A mower's castor stem passes up through a tower into the dry electronics housing. A cover must keep water in the tower and let a sensor outside it detect the stem's magnet. Heights are from the tower's rim.

- Tower: bore 24.3 mm, with a seat at its mouth, 27.2 mm wide and 3 mm deep, for a 24 × 2 mm O-ring. A bush flange lies 6 mm below the rim.
- Two bosses level with the rim, 22 mm either side of the axis, have 2.4 mm pilot holes.
- Turning inside: a 16 mm washer, a nut 15 mm over corners up to 12.8 mm, and a 5 mm magnet with its face at 16 mm. All can drop 8 mm.
- Sensor: a flat block with one 2.2 mm thread-forming screw, 9 mm from its sensing spot. The spot must come within 4 mm of the magnet's face and of the axis.
- Room above: 25 mm.
- 20,000 a year; hosing from below.

The sensor has to read a magnet through the cover, so the cover is plastic: PA6, moulded in one piece with its sensor mount.

A 24 mm spigot enters the tower by 5 mm and squeezes the O-ring into the 1.6 mm beside it, a fifth of its thickness. The last 2 mm of the spigot taper at 15° to about 23 mm, so it enters the ring without cutting it. It ends 1 mm above the bush flange.

A 3 mm flange with two ears takes the screws at ±22 mm. Above it stands a dome, 19.6 mm inside at its mouth. That leaves about 2 mm round the nut.

The inner roof is at 17 mm, 1 mm over the magnet, and is 2 mm thick. The sensor on top is thus 3 mm from the magnet. Its screw boss merges with the dome's side, 12 mm off the axis, which puts the sensing spot 3 mm from the axis.

CAD program (CadQuery, mm):

```python
"""Stem cap. It seals the castor's tower, and carries the lift sensor over the stem's magnet. The tower's rim lies at z = 132."""

import math
import cadquery as cq

CLEAR3 = 3.3
BOSS3 = 6
PILOT2 = 1.8
WALL = 3  # structural mouldings
CAP_D, CAP_SEAT, CAP_TOP, CAP_EAR, CAP_SENSOR = 24, 132, 151, 22, 12


def lean(height, draft):
    return abs(height) * math.tan(math.radians(draft))


def peg(at, d, z0, z1, draft):
    """A round boss, pin or hole, d across at z0; it narrows toward z1 by the draft."""
    return cq.Solid.makeCone(
        d / 2,
        d / 2 - lean(z1 - z0, draft),
        abs(z1 - z0),
        cq.Vector(at[0], at[1], z0),
        cq.Vector(0, 0, 1 if z1 > z0 else -1),
    )


def pilot(at, d, z0, z1):
    """A cored hole for a thread-forming screw, d across at its mouth."""
    return peg(at, d, z0, z1, 0.55)


boss = (0, CAP_SENSOR)
seat = cq.Workplane("XY", origin=(0, 0, CAP_SEAT))
cap_room = peg((0, 0), CAP_D - 4.4, CAP_SEAT - 5, CAP_TOP - 2, 0.7)

cap = (
    seat.circle(CAP_D / 2 + 3.5)
    .extrude(WALL)
    .union(seat.slot2D(2 * CAP_EAR + 10, 12).extrude(WALL))
    .cut(seat.pushPoints([(CAP_EAR, 0), (-CAP_EAR, 0)]).circle(CLEAR3 / 2).extrude(WALL))
    .union(seat.circle(CAP_D / 2).extrude(-3))
    .union(peg((0, 0), CAP_D, CAP_SEAT - 3, CAP_SEAT - 5, 15))
    .union(peg((0, 0), CAP_D, CAP_SEAT + WALL, CAP_TOP, 1))
    .union(peg(boss, BOSS3 - 0.5, CAP_SEAT + WALL, CAP_TOP, 1))
    .cut(cap_room)
    .cut(pilot(boss, PILOT2, CAP_TOP, CAP_SEAT + WALL + 2))
)

result = cap
```
